Each door of a delivery robot is driven by a small gearmotor through a flat belt, which is meant to slip if a hand blocks the door. This is the pulley on the motor.

- Motor: 10 rpm, 0.7 N m. Its shaft is 6 mm with a flat 2.5 from the axis.
- Belt: 8 wide, 1 thick, elastic. It is rolled on from the side after both pulleys are in place.
- The other pulley is 38 mm under the belt and must turn at 40 degrees a second. The belt slips when the torque there reaches 0.8 N m.
- From the belt's middle, the motor's boss begins 9 mm along the shaft one way, and the shaft ends 6 mm the other way.
- The pulley must not creep on the shaft, and must come off for repair.
- Four per robot, 8,000 a year.

The motor turns at 60 degrees a second and the door at 40, so the ratio is 1.5. Measured at the middle of the belt, the large pulley is 39, so this one is 26, which makes it 25 under the belt.

When the belt slips, this pulley sees 0.8 / 1.5 = 0.53 N m, inside the motor's 0.7. The belt therefore gives way before the motor stalls.

The land is 9 wide for the 8 mm belt. Flanges 2 mm high keep it on, yet are low enough to roll an elastic belt over. The width is 12, so it ends with the shaft and stays 3 clear of the motor's boss.

An M4 set screw bears on the shaft's flat. It enters through the land, and an 8 mm screw ends 2 mm below the surface, out of the belt's way. No hub is needed beside the rim.

I turn it from 6061 bar: land, flanges and reamed bore in one chucking, so that the belt runs true.

The model, in OpenSCAD:

```openscad
// Motor pulley.

$fn = 96;

PINION_D = 25;
PULLEY_W = 12;
PULLEY_LAND = 9;    // between the flanges
PULLEY_FLANGE = 2;  // their height
MOTOR_SHAFT_D = 6;

r = PINION_D / 2;
w = PULLEY_W / 2;
bore = MOTOR_SHAFT_D / 2;

// The half section of the pulley in (r, z), from below
module pulley_section() {
    polygon([
        [bore, -w],
        [r + PULLEY_FLANGE, -w],
        [r + PULLEY_FLANGE, -PULLEY_LAND / 2],
        [r, -PULLEY_LAND / 2],
        [r, PULLEY_LAND / 2],
        [r + PULLEY_FLANGE, PULLEY_LAND / 2],
        [r + PULLEY_FLANGE, w],
        [bore, w]
    ]);
}

difference() {
    rotate_extrude() pulley_section();

    // set screw onto the shaft's flat
    rotate([-90, 0, 0]) cylinder(d = 4, h = PINION_D);
}
```
